Inside a robot's outer arm, a connector panel stands above the elbow motor on two side supports. This note covers the left one; x runs forward from the elbow axis, y to the left, z up from the arm's seam.

It stands on M4 threads at x −38 and 77, y 50, on a seat at z −13. The panel's underside rises forward at 5°, with M3 screws at about (−2, 48, 175) and (52, 48, 180), driven from above. A cross-member meets the support's inner face at y 58, with M3 at x −35, z 32 and 142. A small circuit board needs mounting points at x 42 and 76, y 32, low down.

The motor with its sockets reaches y 40, and the cover leaves room to y 62. Hoses on the panel pull sideways with about 50 N, shared with the right side. Cables must be tied along it, and the outer arm's earth wire ends on it, at an M4 stud. 300 a year.

This is one folded piece of 2 mm mild steel: a foot, an upright web and a head. Laser cutting and two bends need no tooling, and zinc plating leaves the surface conductive for the earth stud in the web.

The web stands at y 58 to 60, flat against the cross-member and inside the cover. It is broad fore and aft, so it is stiff that way; sideways it relies on the cross-member. A large window lightens it.

The foot turns inward over the M4 threads. At the front it widens to y 25, so it also carries the board. The head is bent to the panel's 5° slope, and its holes take clinch nuts, because nobody can hold a loose nut there while driving from above.

The web also has a hole for a small cable clamp, and a pair of 5 mm holes for a cable tie.

CAD program (FreeCAD, mm):

```python
"""Left leg."""

import math
import FreeCAD as App
import Part
from FreeCAD import Vector

CLEAR = {3: 3.4, 4: 4.5, 5: 5.5, 6: 6.6, 10: 11}  # ISO 273 medium


def top(z):
    return App.Placement(Vector(0, 0, z), App.Rotation())


PANEL_T = 4
RIB_Y = 50
LOW_SEAT = -13
USER_TILT = 5
USER_FACE = App.Placement(Vector(-24, 0, 177), App.Rotation(Vector(0, 1, 0), -USER_TILT))
USER_HOLES = [(22, 48), (76, 48)]
LEG_T, LEG_Y, LEG_FROM, LEG_TO, LEG_FLANGE, LEG_HEAD, SHELF_FROM, SHELF_Y = 2, 58, -48, 85, 16, (12, 86), 35, 25
BRACE_SCREWS = [(-35, 32), (-35, 142)]
SMALL_CLAMP_AT = (64, 84)
CLINCH_NUTS = {3: (4.2, 6.3, 1.5), 4: (5.4, 7.9, 2)}  # hole, body and its height
TIE_X, TIE_Z, TIE_BRIDGE, TIE_HOLE = 12, 3, 10, 5  # two holes in each leg take a cable tie
LEG_TAPS = [(-38, RIB_Y), (77, RIB_Y)]
EARTH_STUD_D = 4
LEG_EARTH_AT = (70, 50)
CLINCH_HOLE = CLINCH_NUTS[3][0]
BRAKE_BOARD_HOLES = [(-17, 32), (17, 32)]
BRAKE_BOARD_X = 59


def outline(points):
    """A closed outline through (x, y) or (x, y, corner radius)."""
    corners = []
    for i, p in enumerate(points):
        at = Vector(p[0], p[1], 0)
        if len(p) == 2:
            corners.append((at,))
            continue
        before, after = points[i - 1], points[(i + 1) % len(points)]
        a = (Vector(before[0], before[1], 0) - at).normalize()
        b = (Vector(after[0], after[1], 0) - at).normalize()
        half = a.getAngle(b) / 2
        radius = p[2]
        reach = radius / math.tan(half)
        middle = at + (a + b).normalize() * (radius / math.sin(half) - radius)
        corners.append((at + a * reach, middle, at + b * reach))
    edges = []
    for i, corner in enumerate(corners):
        if len(corner) == 3:
            edges.append(Part.Arc(*corner).toShape())
        edges.append(Part.LineSegment(corner[-1], corners[(i + 1) % len(corners)][0]).toShape())
    return Part.Face(Part.Wire(edges))


def sheet(points, hole_sets):
    """A flat piece of the leg, lying on XY, with its round holes."""
    plate = outline(points).extrude(Vector(0, 0, LEG_T))
    for places, d in hole_sets:
        for x, y in places:
            plate = plate.cut(Part.makeCylinder(d / 2, LEG_T + 2, Vector(x, y, -1)))
    return plate


def bend(x0, x1, way):
    """A quarter bend along x, from a flange on XY to the web; the web goes up (way 1) or down (-1)."""
    centre = Vector(x0, LEG_BEND_Y, way * 2 * LEG_T)

    def arc_points(radius):
        s = radius * math.sqrt(0.5)
        return [centre + Vector(0, y, -way * z) for y, z in ((0, radius), (s, s), (radius, 0))]

    outer, inner = arc_points(2 * LEG_T), arc_points(LEG_T)
    profile = Part.Wire([
        Part.Arc(*outer).toShape(),
        Part.LineSegment(outer[2], inner[2]).toShape(),
        Part.Arc(*reversed(inner)).toShape(),
        Part.LineSegment(inner[0], outer[0]).toShape(),
    ])
    return Part.Face(profile).extrude(Vector(x1 - x0, 0, 0))


LEG_HEAD_FACE = USER_FACE * top(-PANEL_T)
LEG_BEND_Y = LEG_Y - LEG_T  # the bends have an inner radius of one thickness
LEG_FOOT = [(LEG_FROM, LEG_BEND_Y), (LEG_FROM, LEG_BEND_Y - LEG_FLANGE, 3), (SHELF_FROM, LEG_BEND_Y - LEG_FLANGE, 3),
            (SHELF_FROM, SHELF_Y, 3), (LEG_TO, SHELF_Y, 3), (LEG_TO, LEG_BEND_Y)]
LEG_NECK = [(p.x, p.z) for p in (LEG_HEAD_FACE.multVec(Vector(x, 0, -z)) for x, z in (
    (LEG_HEAD[1], 12), (LEG_HEAD[1], 2 * LEG_T), (LEG_HEAD[0], 2 * LEG_T), (LEG_HEAD[0], 12)))]
LEG_WEB = [(LEG_TO, LOW_SEAT + 2 * LEG_T), (LEG_TO, 20), *LEG_NECK, (LEG_FROM, 160, 5), (LEG_FROM, LOW_SEAT + 2 * LEG_T)]
LEG_WINDOW = [(-26, 24, 10), (62, 24, 10), (44, 142, 10), (-26, 136, 10)]
LEG_FOOT_HOLES = [(LEG_TAPS, CLEAR[4]), ([(BRAKE_BOARD_X + x, y) for x, y in BRAKE_BOARD_HOLES], CLINCH_HOLE)]

# The left leg carries a cable clamp
LEG_WEB_HOLES = [([SMALL_CLAMP_AT], CLEAR[4]), ([LEG_EARTH_AT], EARTH_STUD_D), (BRACE_SCREWS, CLEAR[3] + 0.4),
                 ([(TIE_X, TIE_Z + way * TIE_BRIDGE / 2) for way in (1, -1)], TIE_HOLE)]

foot = sheet(LEG_FOOT, LEG_FOOT_HOLES).transformed(top(LOW_SEAT).toMatrix())

web = sheet(LEG_WEB, LEG_WEB_HOLES).cut(outline(LEG_WINDOW).extrude(Vector(0, 0, LEG_T)))
web_place = App.Placement(Vector(0, LEG_Y + LEG_T, 0), App.Rotation(Vector(1, 0, 0), 90))
web = web.transformed(web_place.toMatrix())

inner = LEG_BEND_Y - LEG_FLANGE
head = sheet([(LEG_HEAD[0], LEG_BEND_Y), (LEG_HEAD[0], inner, 3), (LEG_HEAD[1], inner, 3), (LEG_HEAD[1], LEG_BEND_Y)],
             [(USER_HOLES, CLINCH_HOLE)])
head = head.transformed((LEG_HEAD_FACE * top(-LEG_T)).toMatrix())

foot_bend = bend(LEG_FROM, LEG_TO, 1).transformed(top(LOW_SEAT).toMatrix())
head_bend = bend(LEG_HEAD[0], LEG_HEAD[1], -1).transformed(LEG_HEAD_FACE.toMatrix())

result = web.multiFuse([foot_bend, foot, head_bend, head]).removeSplitter()
Part.show(result)
```
